This part joins the robot's turning reducer to the turret above and closes the oil room between them. Heights are from the floor, radii from the turning axis.

- Reducer case, below: pilot radius 142, flange radius 172 with its upper face at 260, twelve M12 screws on radius 158.
- Its gear wheel: tip radius 133.5, from 302 to 322.
- Motor, standing on top: axis at radius 156, pilot 95 across, four M8 on a 115 circle; its 51 mm pinion reaches down to 302.
- Turret: foot at 350, radius 250, twelve M10 threads on radius 226, two 10 mm dowels.
- Cable tie post, standing on top: M6 thread, 8 mm long, at x 76, y -30 from the turning axis.
- Fixed cable tube through the centre: 80 across, up to 356.
- Fixed neck: top at 245, radius 192 there, 195 at 224.
- Two fixed stop pads: faces 50 mm square, centred at radius 223, height 243. A runaway puts 55 kN on one.

It carries about 450 kg in a dusty booth. Yearly need: 200.

One casting can be table, gear housing and stop at once, so I use ductile iron, sand cast, and mill the top and the reducer's seat.

The table is 20 mm thick, from 330 to 350, with the turret's screws coming up from below. The gear room has radius 137 and a ceiling at 326, which leaves 3.5 mm round the wheel and 4 mm over it. A 56 mm bore lets the pinion in from the top. A 100 mm seat round the cable tube takes an 80 mm lip seal, and an oil filler opens in the skirt at 311.

The skirt hangs down to 249, 4 mm above the neck, and shields the reducer.

A dog under the table reaches down to 224 to meet the pads. At its root it is 66 x 44 mm. Taken on the table alone, 55 kN x 87 mm over 21.3 cm³ gives 225 MPa. Its inner end also runs into the skirt, which takes part of that load.

The part in CadQuery (millimetres):

```python
"""Turntable."""

import math
import cadquery as cq


def sin(degrees):
    return math.sin(math.radians(degrees))


def cos(degrees):
    return math.cos(math.radians(degrees))


def polar(radius, angle, centre=(0, 0)):
    return (centre[0] + radius * cos(angle), centre[1] + radius * sin(angle))


def circle_of(count, radius, start=0, centre=(0, 0)):
    return [polar(radius, start + 360 * k / count, centre) for k in range(count)]


LEAD_IN = 0.8  # chamfer at the mouth of a milled seat
ZERO_MARK = (3, 3)  # a hole on each side of every axis' seam; a two-pin gauge lines them up to set the revolution counter
DRAFT = 2
BIG_PILOT = 142
BIG_RIM = 172
BIG_SEAT = 70
BIG_LENGTH = 100
BIG_CASE_SCREWS = circle_of(12, 158, 15)
MOTOR_PILOTS = {"turn": 95, "shoulder": 110, "elbow": 110}
MOTOR_CIRCLES = {"turn": 115, "shoulder": 145, "elbow": 145}
MOTOR_SEALS, MOTOR_SEAL_DEPTH = {"turn": 100, "shoulder": 115.6, "elbow": 115.6}, 1.5  # the recess for the O-ring round a motor's pilot
SHAFT_LENGTHS = {"turn": 45, "shoulder": 50, "elbow": 40}
STAGES = {"turn": (1.5, 32, 176, 20), "shoulder": (1.5, 46, 212, 24), "elbow": (1.25, 30, 130, 16), "wrist": (1.5, 17, 73, 10)}
CENTRES = {name: module * (pinion + wheel) / 2 for name, (module, pinion, wheel, _) in STAGES.items()}
TURN_MOTOR_ASIDE = -20  # degrees about the turning axis; it keeps the motor clear of another drive inside the turret
TURN_MOTOR_AT = polar(CENTRES["turn"], TURN_MOTOR_ASIDE - 90)
TURN_MOTOR_SCREWS = circle_of(4, MOTOR_CIRCLES["turn"] / 2, 45 + TURN_MOTOR_ASIDE, TURN_MOTOR_AT)
NECK_TOP = 245
TURN_OUTPUT = 190
SKIRT_BOTTOM, SKIRT_RADIUS, TABLE_UNDER, TABLE_TOP, TABLE_RADIUS, TABLE_CEILING = NECK_TOP + 4, 189, 330, 350, 250, 326
TABLE_SCREWS = circle_of(12, 226, 15)
TABLE_DOWELS, TABLE_POST = circle_of(2, 226, 60), (76, -30)
GEAR_ROOM, FILLER_AT, FILLER_LENGTH = 137, (120, 311), 62  # the turn gear's filler opens in the skirt, on the far side, at the oil's level
DRAIN_BORE = 14.5
STOP_RADIUS = 223
DOG_HALF = 20
DOG_DROP = 82
DOG_LENGTH = 66
DOG_FINGER = (44, 36, 26)  # the dog's end, which reaches down beside the neck: length, width, drop


def level(z):
    return cq.Plane(origin=(0, 0, z), xDir=(1, 0, 0), normal=(0, 0, 1))


def drafted_block(x, z, size, radius, drop):
    """A block with rounded corners that hangs from z and narrows downwards."""
    plane = cq.Plane(origin=(x, 0, z), xDir=(1, 0, 0), normal=(0, 0, -1))
    profile = cq.Sketch().rect(size[0], size[1]).vertices().fillet(radius)
    return cq.Workplane(plane).placeSketch(profile).extrude(drop, taper=DRAFT)


def holes(plane, spots, diameter, depth, counterbore=None):
    """Holes that go depth into the plane's face, or out of it if negative; counterbore is (diameter, depth)."""
    tool = cq.Workplane(plane).pushPoints(spots).circle(diameter / 2).extrude(-depth)
    if counterbore:
        across, deep = counterbore
        tool = tool.union(cq.Workplane(plane).pushPoints(spots).circle(across / 2).extrude(-math.copysign(deep, depth)))
    return tool


def lead_in(z, at, diameter, side=1, size=LEAD_IN):
    """Chamfers the mouth of a hole in a face at z that looks up, or with side -1 down."""
    cone = cq.Solid.makeCone(diameter / 2 + size, diameter / 2 - 1, size + 1, cq.Vector(*at, z), cq.Vector(0, 0, -side))
    return cq.Workplane(obj=cone)


def radial(radius, angle, z):
    """A plane that looks away from the Z axis."""
    return cq.Plane(origin=(*polar(radius, angle), z), xDir=(0, 0, 1), normal=(*polar(1, angle), 0))


TABLE_MARK = radial(SKIRT_RADIUS + 1, 90, SKIRT_BOTTOM + 8)
FILLER_PLANE = radial(SKIRT_RADIUS + 3, *FILLER_AT)


def turntable_casting():
    seat, low = TURN_OUTPUT + BIG_SEAT - 3, SKIRT_BOTTOM - 3
    table = (
        cq.Workplane("XZ")
        .polyline([
            (41, TABLE_TOP + 3), (42, TABLE_CEILING), (GEAR_ROOM, TABLE_CEILING), (BIG_PILOT - 3, seat), (172, seat), (173, low), (SKIRT_RADIUS, low),
            (SKIRT_RADIUS + 3, TABLE_UNDER), (TABLE_RADIUS - 0.6, TABLE_UNDER), (TABLE_RADIUS, TABLE_TOP - 2), (236, TABLE_TOP - 1), (235, TABLE_TOP + 3),
        ])
        .close()
        .revolve(360, (0, 0, 0), (0, 1, 0))
    )
    for rim, radius in [(GEAR_ROOM, 4), (172, 3), (SKIRT_RADIUS + 3, 10), (TABLE_RADIUS - 0.6, 4)]:
        table = table.edges().filter(lambda e: e.geomType() == "CIRCLE" and abs(e.radius() - rim) < 0.01).fillet(radius)
    table = table.union(drafted_block(DOG_LENGTH / 2 + 2 - TABLE_RADIUS, TABLE_UNDER + 2, (DOG_LENGTH, 2 * DOG_HALF + 4), 6, DOG_DROP))
    table = table.union(drafted_block(1 - STOP_RADIUS, TABLE_UNDER + 2 - DOG_DROP, DOG_FINGER, 4, DOG_FINGER[2]))
    for at in TURN_MOTOR_SCREWS[2:]:
        boss = cq.Solid.makeCone(11, 13, 10, cq.Vector(*at, TABLE_UNDER + 2 - 10), cq.Vector(0, 0, 1))
        table = table.union(cq.Workplane(obj=boss))
    return table


top, seat = level(TABLE_TOP), level(TURN_OUTPUT + BIG_SEAT)
centre = (0, 0)

result = (
    turntable_casting()
    .cut(holes(top, [centre], 2 * TABLE_RADIUS + 8, -5))
    .cut(holes(level(SKIRT_BOTTOM), [centre], 2 * SKIRT_RADIUS + 8, 5))
    .cut(holes(seat, [centre], 2 * BIG_RIM + 8, 20))
    .cut(holes(seat, [centre], 2 * BIG_PILOT, BIG_SEAT - BIG_LENGTH - 2))
    .cut(holes(seat, BIG_CASE_SCREWS, 12, -28))
    .cut(holes(top, [centre], 90, 26, (100, 10)))
    .cut(lead_in(TABLE_TOP, centre, 100))
    .cut(lead_in(TURN_OUTPUT + BIG_SEAT, centre, 2 * BIG_PILOT, -1))
    .cut(holes(TABLE_MARK, [centre], ZERO_MARK[0], ZERO_MARK[1] + 1))
    # the hole for the motor's pinion, with the seats for its pilot and its O-ring
    .cut(holes(top, [TURN_MOTOR_AT], 56, SHAFT_LENGTHS["turn"] + 6, (MOTOR_PILOTS["turn"], 5)))
    .cut(holes(top, [TURN_MOTOR_AT], MOTOR_SEALS["turn"], MOTOR_SEAL_DEPTH))
    .cut(lead_in(TABLE_TOP - MOTOR_SEAL_DEPTH, TURN_MOTOR_AT, MOTOR_PILOTS["turn"], size=LEAD_IN / 2))
    .cut(holes(top, TURN_MOTOR_SCREWS, 8, 19))
    .cut(holes(FILLER_PLANE, [centre], DRAIN_BORE, FILLER_LENGTH, (16, 16)))  # M16 x 1.5
    .cut(holes(top, TABLE_DOWELS, 10, 22))
    .cut(holes(top, [TABLE_POST], 6, 14))
    .cut(holes(level(TABLE_UNDER), TABLE_SCREWS, 11, TABLE_UNDER - TABLE_TOP, (18, 10)))
)
```
